Wanted: the large gear that turns a small drone's rotor shaft, 400,000 a year.

Take the top of the shaft's head as zero, up positive. The head is 3.4 across and lies under the gear. Above it the shaft has a straight knurl, 2.2 across, up to 2.7, tapering to 2.0 at 3.0. A bronze bush, 3.5 across, has its lower face at 3.3; the gear is the shaft's upward stop there and should leave 0.3 of float.

The pinion is nylon: 10 teeth, module 0.4, 20 degrees, profile shift +0.3, reaching from -0.4 to 3.0, with its axis 6.85 away. The ratio is 2.4 to 1. A cover leaves a radius of 6.2 round the gear and a floor at -1.2.

Peak torque is 3 mN m, top speed 14,900 rpm, and the rotor's lift of 0.3 N passes through the gear into the bush. Light weight matters.

Sliding teeth and a hub that rubs on bronze call for acetal, moulded with precision.

The ratio gives 24 teeth. A profile shift of -0.3 matches the pinion's and brings the tip circle to 10.2 mm, about 1 mm clear of the cover. The teeth are 2.4 mm wide and carry 3 / 4.8 = 0.6 N at peak.

To save weight, the toothed ring is only about 1 mm deep under the teeth and hangs on four spokes, 1.0 mm wide and 1.4 mm thick. All teeth lie in one half of the mould, so no parting line crosses them. The gate feeds a spoke beside the hub, clear of the shaft's head.

The hub is 3.9 mm across and 3.0 mm tall. It sits on the head and ends 0.3 mm under the bush, which sets the float. Its bore is 0.04 mm smaller than the knurl, so the ridges bite and carry the torque. A chamfer at the bottom leads it onto the knurl.

CAD program (FreeCAD, mm):

```python
"""Rotor gear."""

import math

import FreeCAD as App
import Part
from FreeCAD import Vector

MODULE = 0.4
GEAR_TEETH = 24
SHIFT = 0.3
BACKLASH = 0.08
FOOT_D = 2.2
GEAR_Z, GEAR_FACE, GEAR_HUB, GEAR_HUB_D = 8.3, 2.4, (8.2, 11.2), 3.9
KNURL_FIT = 0.04


def involute(teeth, shift):
    """The outline of a spur gear with a tooth on +x; pressure angle 20 degrees."""
    angle = math.radians(20)
    pitch = MODULE * teeth / 2
    base, tip, root = pitch * math.cos(angle), pitch + MODULE * (1 + shift), pitch - MODULE * (1.25 - shift)
    roll = lambda a: math.tan(a) - a
    thick = MODULE * (math.pi / 2 + 2 * shift * math.tan(angle)) - BACKLASH / 2
    half = lambda r: thick / 2 / pitch + roll(angle) - roll(math.acos(min(base / r, 1)))
    start = max(base, root)
    radii = [start + (tip - start) * k / 2 for k in range(3)]

    def point(r, side, n):
        a = 2 * math.pi * n / teeth + side * half(r)
        return Vector(r * math.cos(a), r * math.sin(a), 0)

    edges = []
    for tooth in range(teeth):
        if root < base:
            edges.append(Part.makeLine(point(root, -1, tooth), point(base, -1, tooth)))
        edges.append(Part.Arc(*[point(r, -1, tooth) for r in radii]).toShape())
        edges.append(Part.makeLine(point(tip, -1, tooth), point(tip, 1, tooth)))
        edges.append(Part.Arc(*[point(r, 1, tooth) for r in reversed(radii)]).toShape())
        if root < base:
            edges.append(Part.makeLine(point(base, 1, tooth), point(root, 1, tooth)))
        edges.append(Part.makeLine(point(root, 1, tooth), point(root, -1, tooth + 1)))
    return Part.Face(Part.Wire(edges))


def make_rotor_gear():
    """Spoked, with a tooth gap toward the pinion, which lies at -Y. The top of the shaft's head is at z = 8.2."""
    outline = involute(GEAR_TEETH, -SHIFT)
    outline.rotate(Vector(0, 0, 0), Vector(0, 0, 1), 180 / GEAR_TEETH)
    outline.translate(Vector(0, 0, GEAR_Z))
    rim = outline.extrude(Vector(0, 0, GEAR_FACE))
    rim = rim.cut(Part.makeCylinder(3.1, GEAR_FACE + 2, Vector(0, 0, GEAR_Z - 1)))

    spoke = Part.makeBox(1.8, 1, GEAR_FACE - 1, Vector(2.4 - 1.8 / 2, -0.5, GEAR_Z + 0.5))
    spokes = [spoke.rotated(Vector(0, 0, 0), Vector(0, 0, 1), 90 * k) for k in range(4)]

    hub_height = GEAR_HUB[1] - GEAR_HUB[0]
    hub = Part.makeCylinder(GEAR_HUB_D / 2, hub_height, Vector(0, 0, GEAR_HUB[0]))
    gear = rim.multiFuse(spokes + [hub]).removeSplitter()

    hole_r = (FOOT_D - KNURL_FIT) / 2
    gear = gear.cut(Part.makeCylinder(hole_r, hub_height + 2, Vector(0, 0, GEAR_HUB[0] - 1)))

    # lead-in at the bottom of the hole
    lead_in = [
        e for e in gear.Edges
        if e.BoundBox.ZMax < GEAR_HUB[0] + 0.01 and e.Curve.Radius < FOOT_D / 2
    ]
    return gear.makeChamfer(0.2, lead_in)


result = make_rotor_gear()
Part.show(result)
```
